On a rubber-tracked carrier, a plastic skid holds up the track's sagging upper run. This post stands on the side beam and carries the skid.

Measured from the beam's flat steel top and the track's centre plane:
- The skid is 20 mm thick and centred on the track. Two M8 screws hold it, 50 mm apart and 76 mm up; they come from the skid's side, and there is no room for a spanner behind.
- The track's guide horns sweep past on both sides of the skid, down to 95 mm above the beam.
- At the skid's top, 120 mm up: 450 N down from jolts, and 200 N sideways.
- Mud and wet.

400 needed a year.

A flat plate is enough: S235, 10 mm thick, 80 mm long and 91 mm high, cut by laser. It stands beside the skid with its face 10 mm from the track's centre plane.

Its top stops 4 mm below the horns' path yet leaves 15 mm of steel above the screws' axes. The side push is the worse load: 200 N x 120 mm = 24 N m at the weld, and 80 x 10²/6 = 1,333 mm³ gives 18 MPa.

The two holes are tapped M8 through the full 10 mm, so the screws need no nuts behind. Tapping waits until the frame is welded. The upper corners are rounded to 8 mm.

CAD program (build123d, mm):

```python
"""Skid post: x along the track, y up from the beam's top, z through the plate from one face, not from the track's centre plane.

BEAM_TOP and SKID_BOLT_Z are heights above the floor.
"""

from build123d import *

PLATE = 10
BEAM_TOP = 194
SKID_BOLT = 25
SKID_BOLT_Z = 270
SKID_POST_L = 80
SIDES = (-1, 1)

with BuildPart() as post:
    with BuildSketch() as outline:
        Rectangle(SKID_POST_L, SKID_BOLT_Z - BEAM_TOP + 15, align=(Align.CENTER, Align.MIN))
        fillet(outline.vertices().group_by(Axis.Y)[-1], 8)
    extrude(amount=PLATE)
    with Locations(*[(s * SKID_BOLT, SKID_BOLT_Z - BEAM_TOP) for s in SIDES]):
        Hole(4)

result = post.part
```
